- One layer of a servo motor's stator core. The stack is 152.25 mm long; 2,175,000 layers a year.
- Magnetic duty: twelve teeth, each carrying 1.65 mWb at 200 Hz. Losses heat the motor, so they must be low.
- Rotor: 51.6 mm outside, 3000 rpm, in the middle.
- Housing: aluminium, bore 100 mm, shrunk over the stack. It lets go when hot.
- Two 4 mm dowels then carry 34.4 Nm. They come radially through the housing behind one tooth, with tips at radius 47.7.
- End caps, one per tooth at each end, locate by lugs 3.8 mm wide at radius 47.6 to 48.6, behind the tooth.
- Coils: one per tooth, 8.6 mm clear inside, between 29 and 42.1 mm from the axis, with 0.25 mm paper between coil and iron.
- The winding needle enters from the bore and needs a 1.8 mm lane.
- Potting resin, drawn in under vacuum after winding, fills the slots and the notches behind the teeth.

Low loss at 200 Hz asks for thin sheet: M270-35A, 0.35 mm, so 435 layers make the stack. A progressive die stamps it from coil coated with baking varnish, which later bonds the layers. The dowels touch only a few layers, and that bond brings them the torque of the rest.

Teeth 8 mm wide carry 0.00165 / (0.008 × 0.152) = 1.36 T. The yoke takes up to 0.58 of a tooth's flux, and its 5.0 mm behind the slot's middle runs at 1.25 T.

Tooth tips spread to 11.6 mm and leave a mouth of 2.2 mm at the bore, just enough for the needle. The 53 mm bore gives the rotor 0.7 mm of clearance.

The outside is 100.1 mm, for 0.1 mm of shrink. Behind every tooth is a notch 4.02 mm wide with its floor at radius 47.5. All twelve take cap lugs, and one row takes the dowels.

CAD program (CadQuery, mm):

```python
"""Lamination. One layer of the stator, whose teeth are wound by a needle through the slots' mouths."""

from math import cos, radians, sin
import cadquery as cq

STATOR_D = 100
TEETH = 12
SHEET_T = 0.35
STATOR_BORE, SHRINK_FIT = 53, 0.1
TOOTH_W, TIP_W, TOOTH_FOOT, YOKE_AT = 8, 11.6, 28.7, 43.5
BACK_NOTCH_W, BACK_NOTCH_AT = 4.02, 47.5  # a notch behind each tooth, for the caps' lugs, the dowels and the resin
LINER_T = 0.25
LINER_PLAY = 0.05
SLOT_R = 2 * LINER_T + LINER_PLAY
HALF_PITCH = 180 / TEETH

TOOTH_FLANK = [(TIP_W / 2, TOOTH_FOOT - (TIP_W - TOOTH_W) / 2), (TOOTH_W / 2, TOOTH_FOOT), (TOOTH_W / 2, YOKE_AT)]


def rotated(corners, angle):
    c, s = cos(radians(angle)), sin(radians(angle))
    return [(x * c - y * s, x * s + y * c) for x, y in corners]


def slot_line(flank):
    """Round the slot that stands along +y: up one tooth's flank, along the yoke, and down the next tooth: (x, y)."""
    left = rotated(flank, HALF_PITCH)
    return [*left, (0, YOKE_AT / cos(radians(HALF_PITCH))), *[(-x, y) for x, y in reversed(left)]]


SLOT = slot_line([(TIP_W / 2, TOOTH_FLANK[0][1] - 2), *TOOTH_FLANK])  # open toward the bore

# the corners from the tooth's foot outward are rounded, those at the tips stay sharp
slot = (
    cq.Workplane("XY")
    .polyline(SLOT)
    .close()
    .extrude(SHEET_T)
    .edges("|Z")
    .filter(lambda e: e.Center().y > TOOTH_FOOT - 0.5)
    .fillet(SLOT_R)
)

back_notch = (
    cq.Workplane("XY")
    .moveTo(-BACK_NOTCH_W / 2, BACK_NOTCH_AT)
    .lineTo(BACK_NOTCH_W / 2, BACK_NOTCH_AT)
    .lineTo(BACK_NOTCH_W / 2, STATOR_D / 2 + 0.3)
    .lineTo(-BACK_NOTCH_W / 2, STATOR_D / 2 + 0.3)
    .close()
    .extrude(SHEET_T)
    .edges("|Z and <Y")
    .fillet(0.3)
)

result = (
    cq.Workplane("XY")
    .circle((STATOR_D + SHRINK_FIT) / 2)
    .circle(STATOR_BORE / 2)
    .extrude(SHEET_T)
    .polarArray(0, HALF_PITCH, 360, TEETH)
    .eachpoint(slot.val(), combine="cut")
    .polarArray(0, 0, 360, TEETH)
    .eachpoint(back_notch.val(), combine="cut")
)
```
